- Carries torque from a gear wheel to a coupling in a pallet lift.
- Both have hexagon sockets, 22.4 mm across flats.
- Measured from the gear's middle: the gear's socket runs from 0 to 24 mm, and an identical shaft enters it from the other side. The coupling's socket begins at 209 mm, and the next shaft's end stands in it at 234 mm.
- Gear and coupling sit on a welded frame, and may be 1.5 mm out of line or out of distance.
- Torque: 225 N m at most, in both directions, at 11 rpm.
- 800 a year.

Hexagon bar already has the shape that drives, so the shaft is sawn from bright stock, faced and chamfered. No keyways or ground seats are needed.

The bar is 22.225 mm across flats, 0.175 less than the sockets. Over some 23 mm of engagement it can tilt by 0.43°, and across the 209 mm between the sockets' middles that accepts the 1.5 mm of offset.

Its length is 231.7 mm. That leaves 0.75 mm to the gear's middle, so 1.5 mm between the two shafts there, and 1.5 mm to the shaft in the coupling. The hexagon's corners are chamfered by 2.2 mm at both ends, to lead them into the sockets.

Taking only the circle inside the flats, 225 N m gives 16 × 225,000 / (π × 22.2³) = 105 MPa. 42CrMo4 bears this through many reversals, with strength left for the corners that press in the sockets.

The model, in CadQuery:

```python
"""Lift shaft."""

import math
import cadquery as cq

CAM_T = 19.05
LEAD = 0.5  # lead-in chamfer of bores and shaft ends
SPACER_L = 6
CAM_SEAL_WIDE = 5
CORNER_Y0 = 307
CAM_BEARING_Y = CORNER_Y0 + CAM_SEAL_WIDE
CAM_Y = CAM_BEARING_Y - SPACER_L - CAM_T
CAM_HUB_L = 28
CAM_HUB_Y = CAM_Y - CAM_HUB_L
COUPLING_L = 50
SHAFT_JOINT_Y = CAM_HUB_Y - COUPLING_L / 2
HEX_BAR = 22.225
END_FLOAT = 1.5

LIFT_SHAFT_ENDS = (END_FLOAT / 2, SHAFT_JOINT_Y - END_FLOAT)

hex_bar = (
    cq.Workplane("XY")
    .polygon(6, HEX_BAR / math.cos(math.pi / 6))
    .extrude(SHAFT_JOINT_Y)
)

shaft = (
    cq.Workplane("XY", origin=(0, 0, LIFT_SHAFT_ENDS[0]))
    .circle((HEX_BAR + 4) / 2)
    .extrude(LIFT_SHAFT_ENDS[1] - LIFT_SHAFT_ENDS[0])
    .edges("%CIRCLE")
    .chamfer(2 + LEAD)
    .intersect(hex_bar)
)

result = shaft
```
